- Stands inside a welded box beam, directly above the edge of the foot that the cantilevered beam is bolted down by. It leads the load from the walls into the foot.
- Inside of the box: 87 mm deep, 224 mm high. The front wall is a flat plate; the rear corners are bends of 3 mm inside radius.
- Load: up to 18 kN of downward pressure, with the robot's head run out and its arm stopped hard on the way down.
- Cables and an air hose slant through at about 40°. Measured from the front wall's inner face they spread from 16 to 77 mm, some 40 mm below mid-height.
- Joined to all the walls it touches, then painted with the beam.
- 400 a year.

Without a plate here, the box's thin walls would have to take the foot's pressure on their own. The plate fills the section, 87 × 224 mm, with its two rear corners clipped by 3 mm to clear the bends. It is laser-cut from 6 mm S235 and welded in.

The cables need a window, and that sets the weakest place. I make it 70 × 64 mm with 8 mm corners, centred 38 mm below mid-height, where the bundle crosses. It leaves legs of 10 and 7 mm beside it. Together they are 17 × 6 = 102 mm², so 18 kN gives 176 MPa even if the beam's walls took nothing, three quarters of the yield. The upper half stays solid.

CAD program (OpenSCAD, mm):

```openscad
// Boom diaphragm. y runs from front to rear, with the front wall's inner face at y = 5; z = 0 is mid-height.

$fn = 96;

BOOM_W = 95;
BOOM_H = 230;
FACE_T = 6;
SHELL_T = 3;
BOOM_END_T = 6;
FACE_FRONT = -1;
FACE_BACK = FACE_FRONT + FACE_T;
DIAPHRAGM_WINDOW = [[50, -38], 70, 64];

eps = 0.01;

module rounded(middle, w, h, radius) {
    translate(middle)
        offset(r = radius)
            square([w - 2 * radius, h - 2 * radius], center = true);
}

TRIM_R = 8;
BOOM_INSIDE = [[FACE_BACK, BOOM_W - SHELL_T], BOOM_H / 2 - SHELL_T];

// What fills the inside of the shell, with its corners clipped for the bends.
module boom_section() {
    y0 = BOOM_INSIDE[0][0];
    y1 = BOOM_INSIDE[0][1];
    half = BOOM_INSIDE[1];
    polygon([
        [y0, -half], [y1 - 3, -half], [y1, 3 - half],
        [y1, half - 3], [y1 - 3, half], [y0, half]
    ]);
}

rotate([90, 0, 90])
    difference() {
        linear_extrude(height = BOOM_END_T)
            boom_section();
        translate([0, 0, -eps])
            linear_extrude(height = BOOM_END_T + 2 * eps)
                rounded(DIAPHRAGM_WINDOW[0], DIAPHRAGM_WINDOW[1], DIAPHRAGM_WINDOW[2], TRIM_R);
    }
```
